Design the rotor that carries 25 mm meat cubes from a grinder's hopper to its knife and compacts them on the way. It turns clockwise seen from the crank.

From its front face, going back:
- an M12 x 20 stud with a 20 mm collar screws into the front;
- the barrel has ribs leaving 56 mm, as cast;
- meat drops in between 89 and 147 mm;
- a flanged bush, 30 mm across, begins at 146.5 mm and takes the thrust; its bore is 18.25 mm, 25.5 mm long;
- the crank's 15.2 mm square socket, corners R1.5, runs from 190 to 210 mm;
- an M8 screw holds the crank on, reaching 13 mm in from the socket's outer end.

Work is 14 N m; a jam brings 43 N m with 15 N m of bending at the socket, and 1,000 N of thrust. Wet, food contact. 20,000 a year.

A deep helical shape at this volume points to sand casting. Cast iron takes it with thick, sloping flanks; only the crest, journal and ends are turned, the square is milled, and the whole is tinned.

The flight is 54 mm across, 1 mm clear of the ribs, because those stay as cast. It's left-handed, so clockwise cranking drives meat forward. The lead falls from 37 mm at the hopper, wide enough for the cubes, to 22 mm at the front, while the root grows from 19 to 24 mm: the groove shrinks and compacts the meat.

A 30 mm collar bears on the bush's flange, followed by an 18 mm journal. The 15 mm square is 19 mm long, 1 mm short of the socket, so the screw can pull the crank against the shoulder. Counting only a 15 mm circle, a jam gives 65 MPa in shear, 91 MPa tension with bending; a 0.75 mm root radius eases the corner.

CAD program (FreeCAD, mm):

```python
"""Auger. The root thickens toward the knife; the collar bears on the bush, and the square tail takes the crank."""

import FreeCAD as App
import Part
from FreeCAD import Vector
from math import log, sin, tan

PLATE_T, PLATE_X = 6, -2
KNIFE_T = 9
STUD_COLLAR_T = 3
STUD_M = 12
STUD_PITCH = 1.75
NOSE_DEPTH = 23
KNIFE_X = PLATE_X + PLATE_T
NOSE_X = KNIFE_X + KNIFE_T + STUD_COLLAR_T
THRUST_X = 165
FLIGHT_D, FLIGHT_START, FLIGHT_TURNS, CREST, FLANK = 54, 3, 4.5, 4.4, 7
FRONT_LEAD, REAR_LEAD, NOSE_D, ROOT_D, COLLAR_D = 22, 37, 24, 19, 30
SHAFT_D = 18
DRIVE_SQUARE, DRIVE_L, DRIVE_ROOT = 15, 19, 0.75  # the tail inside the crank
TAIL_M, TAIL_PITCH, TAIL_DEPTH = 8, 1.25, 14
BUSH_FLANGE = 2.5
COLLAR_Z = THRUST_X - BUSH_FLANGE - NOSE_X
CRANK_X = 206
DRIVE_Z = CRANK_X - NOSE_X
TAIL_END = DRIVE_Z + DRIVE_L

ORIGIN, X_AXIS, Z_AXIS = Vector(0, 0, 0), Vector(1, 0, 0), Vector(0, 0, 1)


def turned(*corners):
    """A solid of revolution from corners (radius, length) or (radius, length, rounding)."""
    points = [Vector(c[0], 0, c[1]) for c in corners]
    edges = []
    last = points[-1]
    for i, corner in enumerate(corners):
        point = points[i]
        if corner[2:]:
            rounding = corner[2]
            back = (points[i - 1] - point).normalize()
            ahead = (points[i + 1] - point).normalize()
            half = back.getAngle(ahead) / 2
            reach = rounding / tan(half)
            start, end = point + back * reach, point + ahead * reach
            middle = point + (back + ahead).normalize() * (rounding / sin(half) - rounding)
            edges.append(Part.makeLine(last, start))
            edges.append(Part.Arc(start, middle, end).toShape())
            last = end
        else:
            edges.append(Part.makeLine(last, point))
            last = point
    return Part.Face(Part.Wire(edges)).revolve(ORIGIN, Z_AXIS, 360)


def tapped(d, pitch, depth):
    """A countersunk blind thread along Z, with the drill's hole below it."""
    core, drilled = round(d - pitch, 1) / 2, depth + 3 * pitch
    return turned((0, 0), (d / 2 + 0.3, 0), (d / 2, 0.3), (d / 2, depth), (core, depth), (core, drilled), (0, drilled + 0.6 * core))


def flight():
    """A left-hand flight with hollow flanks; its lead shortens toward the knife."""
    steps = 12
    flank = [(r, CREST / 2 + FLANK * log(FLIGHT_D / 2 / r)) for r in (FLIGHT_D / 2 + 1, 16, 8)]
    sections = []
    for turn in [k / steps for k in range(round(FLIGHT_TURNS * steps) + 1)]:
        z = FLIGHT_START + turn * (FRONT_LEAD + (REAR_LEAD - FRONT_LEAD) * turn / FLIGHT_TURNS / 2)
        front, rear = [[Vector(r, 0, z + side * half) for r, half in flank] for side in (-1, 1)]
        outline = Part.Wire([
            Part.Arc(front[0], front[1], front[2]).toShape(),
            Part.makeLine(front[2], rear[2]),
            Part.Arc(rear[2], rear[1], rear[0]).toShape(),
            Part.makeLine(rear[0], front[0]),
        ])
        sections.append(outline.rotated(ORIGIN, Z_AXIS, -360 * turn))
    return Part.makeLoft(sections, True, False, False, 8)


# The nose starts 1 mm early, so that the envelope trims it and the flight to one flat end
taper = (NOSE_D - ROOT_D) / 2 / (COLLAR_Z - 9)
auger = turned((0, -1), (NOSE_D / 2 + taper, -1), (ROOT_D / 2, COLLAR_Z - 9, 6), (COLLAR_D / 2, COLLAR_Z - 4), (COLLAR_D / 2, COLLAR_Z), (SHAFT_D / 2, COLLAR_Z, 0.4),
               (SHAFT_D / 2, TAIL_END - 1), (SHAFT_D / 2 - 1, TAIL_END), (0, TAIL_END))
envelope = Part.makeCylinder(FLIGHT_D / 2, TAIL_END + 1).rotated(ORIGIN, Z_AXIS, 45)
auger = auger.fuse(flight()).common(envelope)

flat = Part.makeBox(SHAFT_D / 2, SHAFT_D, DRIVE_L, Vector(DRIVE_SQUARE / 2, -SHAFT_D / 2, DRIVE_Z))
flat = flat.makeFillet(DRIVE_ROOT, [e for e in flat.Edges if e.BoundBox.YLength > 1 and e.BoundBox.ZMax < DRIVE_Z + 1])
for angle in (0, 90, 180, 270):
    auger = auger.cut(flat.rotated(ORIGIN, Z_AXIS, angle))

auger = auger.cut(tapped(STUD_M, STUD_PITCH, NOSE_DEPTH))
auger = auger.cut(tapped(TAIL_M, TAIL_PITCH, TAIL_DEPTH).rotated(ORIGIN, X_AXIS, 180).translated(Vector(0, 0, TAIL_END)))

result = auger
Part.show(result)
```
